One run of a closed toothed belt has to be fixed to a sliding print carriage. The belt cannot be cut or threaded through anything.

Datum: an M3 insert in the carriage's top face, y along the travel, z up. The belt is GT2, 6 wide, standing on edge, its centre 5 above the face. The run to hold has its cords at x = 6.4 and its teeth toward the insert. The other run passes freely at x = -6.4, its tooth tips at -5.4. The carriage's front face is at y = -5.5. To the right a wall rises at x = 12. Behind, a hexagonal fitting, 9 across flats, is centred at y = 12.

The drive pulls with up to 52 N either way. The belt lies beside the only screw, so the piece must not turn. Hotends warm the carriage. Ten a year.

Since the belt is closed, the clamp goes over it from above. A toothed slot, open below, takes the belt's full 6 mm width under a 2 mm roof; the block is 10 high. It is 13 mm long and holds six teeth, so 52 N is under 9 N a tooth. A slot cut to the belt's nominal outline would be too tight: it would measure 1.33 mm from the tooth tips to its back wall, a GT2 belt is 1.38 mm thick, and printed slots come out narrower still, so the clamp wouldn't go over the belt. The slot's back wall therefore stands 0.25 mm further out, at x = 7.0. The slot then measures 1.58 mm, which gives the belt 0.2 mm of play and still leaves its teeth at least 0.5 mm deep in the block.

The pull acts 6.4 mm beside the screw and tries to turn the block with 0.33 N m. A lip, 4 mm deep, hangs over the carriage's front face and stops that in both directions, so one screw is enough.

On the left the block ends at x = -4.5, which leaves 0.9 mm to the other run's teeth. On the right it ends 0.5 mm from the wall.

PETG stands the warmth. It is printed solid and top down in 0.1 mm layers. The slot is then upright, and the layers follow the outline of its teeth.

The part in FreeCAD (millimetres):

```python
"""Belt clamp."""

import math
import FreeCAD as App
import Part
from FreeCAD import Vector

M3_HOLE = 3.4
PITCH, BELT_W, BELT_BACK, BELT_LAND, BELT_TOOTH = 2, 6, 0.38, 0.25, 0.7  # GT2
PULLEY_TEETH = 20
PULLEY_R = PULLEY_TEETH * PITCH / (2 * math.pi)  # pitch radius, to the belt's cords
R_MOTOR_Y, IDLER_Y, R_BELT_Z = -120, 116, 351
CARRIAGE_Y = 65
CARRIAGE_L = 60
VALLEY_Z = 346
VALLEY_X = 12
BELT_CLAMP_Y, BELT_CLAMP_H, BELT_CLAMP_LIP, BELT_CLAMP_ROOM = -24.5, 10, 4, 0.25  # room: behind the belt's back, so that the clamp goes over it


def rounded_block(x0, x1, y0, y1, z0, z1, radius):
    """A block with rounded upright edges."""
    block = Part.makeBox(x1 - x0, y1 - y0, z1 - z0, Vector(x0, y0, z0))
    return block.makeFillet(radius, [e for e in block.Edges if e.BoundBox.ZLength > 0.1])


TOOTH = [(-0.58, 0), (-0.3, BELT_TOOTH), (0.3, BELT_TOOTH), (0.58, 0)]


def make_belt_clamp():
    """About its screw; a toothed slot, open below, takes six teeth of the belt's right run, and a lip over the carriage's face keeps it from turning."""
    belt_length = 2 * (math.pi * PULLEY_R + IDLER_Y - R_MOTOR_Y)
    belt_teeth = round(belt_length / PITCH)
    pitch = belt_length / belt_teeth
    y0, run = CARRIAGE_Y + BELT_CLAMP_Y, math.pi * PULLEY_R - R_MOTOR_Y
    face, land, back = -CARRIAGE_L / 2 - BELT_CLAMP_Y, PULLEY_R - BELT_LAND, PULLEY_R + BELT_BACK + BELT_CLAMP_ROOM
    front, rear, left, right = face - BELT_CLAMP_LIP, 3.5, -4.5, VALLEY_X - 0.5
    teeth = [y for y in (k * pitch - run - y0 for k in range(belt_teeth // 2)) if front - 2 < y < rear + 2]

    body = rounded_block(left, right, front, rear, 0, BELT_CLAMP_H, 1)
    body = body.cut(Part.makeCylinder(M3_HOLE / 2, BELT_CLAMP_H))
    lip = rounded_block(left, right, front, face, -BELT_CLAMP_LIP, 0, 1)
    clamp = body.fuse(lip).removeSplitter()

    points = [(back, front - 3), *[(land - depth, y + u) for y in teeth for u, depth in TOOTH], (back, rear + 3)]
    outline = Part.makePolygon([Vector(x, y, -BELT_CLAMP_LIP) for x, y in [*points, points[0]]])
    slot = Part.Face(outline).extrude(Vector(0, 0, BELT_CLAMP_LIP + R_BELT_Z + BELT_W / 2 - VALLEY_Z))
    return clamp.cut(slot).removeSplitter()


result = make_belt_clamp()
Part.show(result)
```
